- Cover over the battery opening in the floor of a robot's parcel locker.
- Opening: 138 mm square, in a 5 mm aluminium plate. Its centre is the datum.
- Locker walls: 117 mm to either side, and 97 mm ahead.
- Parcels of up to 10 kg stand on it and slide over it; take 100 N in the middle.
- The depot opens it to change a battery. Hirers shouldn't be able to lift it by hand.
- Parcels and fingers must not catch on its edges.
- Two in a set of three robots, 400 a year. Indoors.

A flat plate screwed on top of the floor is enough, and costs only a laser cut and a chamfer round its top edge. It is 162 mm square, so it rests on the floor by 12 mm all round and stays well clear of the walls.

In 3 mm 5052 it sags by 0.0116 x 100 x 138² / 173,000 = 0.13 mm under the load, so it needs no ribs or folded edges that would take height from the locker.

Four M4 screws stand at ±75 mm, in the overlap, and go into threads in the floor plate. Their low button heads let parcels slide over. Corners are rounded to 6 mm, and tumbling takes the sharpness off the cut edges. That spares fingers, but not parcels: a plain edge would meet them with an upright step of 3 mm, on which a sliding box catches. So the top edge has a chamfer of 2 mm x 45° all round, which leaves 1 mm upright and just clears the 7.6 mm screw heads.

The model, in OpenSCAD:

```openscad
// Battery lid.

$fn = 96;

WALL = 3;        // shells, mouldings and sheet panels
CLEAR_4 = 4.5;   // holes for M4 screws
LID = 162;
LID_RADIUS = 6;
LID_SCREW = 75;
LID_CHAMFER = 2; // parcels slide over it; it ends just outside the screw heads

eps = 0.01;

module corners(x, y) {
    for (j = [-1, 1], i = [-1, 1])
        translate([i * x, j * y, 0])
            children();
}

// Rounded plate with a chamfer around its top edge.
module plate() {
    inset = LID / 2 - LID_RADIUS;
    hull()
        corners(inset, inset) {
            cylinder(r = LID_RADIUS, h = WALL - LID_CHAMFER);
            cylinder(r = LID_RADIUS - LID_CHAMFER, h = WALL);
        }
}

difference() {
    plate();
    corners(LID_SCREW, LID_SCREW)
        translate([0, 0, -eps])
            cylinder(d = CLEAR_4, h = WALL + 2 * eps);
}
```
